- Job: passes the force of a hand-tightened screw to the plastic handle of a medical coil, without marking it.
- Handle: round, 26 mm in diameter. Its axis is the datum, called y, and the screw presses along z.
- Screw: M8 with a 6 mm tip, on the centre line. A firm hand gives about 1.2 kN.
- Holder: a round pocket 28.2 mm in diameter, its roof 17.5 mm above the handle's axis.
- Two shoulder screws with M3 threads 4 mm long hang the part in the holder, at x, y = 5, 9 and −5, −9 mm. They let it move 2 mm, and it must stay in place when the handle is out.
- Indoors, adjusted daily. 400 a year.

The bare screw tip would press on 28 mm², which at 1.2 kN is over 40 MPa and enough to dent a plastic handle. The shoe spreads the same force over about 420 mm² of hollow seat, under 3 MPa.

It is a disc 28 mm across, a sliding fit in the pocket, and reaches from 10 to 17 mm above the handle's axis. The seat is milled to the handle's own 26 mm, so it bears over its full width of 16.6 mm. Above the handle's crown 4 mm of metal remains to take the screw tip.

A round shoe could turn and set its seat across the handle. The two shoulder screws prevent that and also keep it from falling out. Their tapped holes go right through, where the disc is 5 mm thick, so the 4 mm threads end short of the handle.

Drawn 6061-T6 bar already has the diameter. It is faced to length, tapped and milled.

The part in CadQuery (millimetres):

```python
"""Clamp shoe. Spreads the wing screw's force over the plastic handle; two shoulder screws key it and keep it in the cap"""

import cadquery as cq

HANDLE = 26
SHOE_D, SHOE_LOW, SHOE_TOP = 28, 10, 17  # from the handle's axis
SHOE_GUIDES = [(5, 9), (-5, -9)]
SHOE_GUIDE = (4, 6, 3, 4)

handle = cq.Workplane("XZ").circle(HANDLE / 2).extrude(SHOE_D, both=True)
guides = cq.Workplane("XY").pushPoints(SHOE_GUIDES).circle(SHOE_GUIDE[2] / 2).extrude(SHOE_TOP)

result = (
    cq.Workplane("XY", origin=(0, 0, SHOE_LOW))
    .circle(SHOE_D / 2)
    .extrude(SHOE_TOP - SHOE_LOW)
    .cut(handle)
    .cut(guides)
)
```
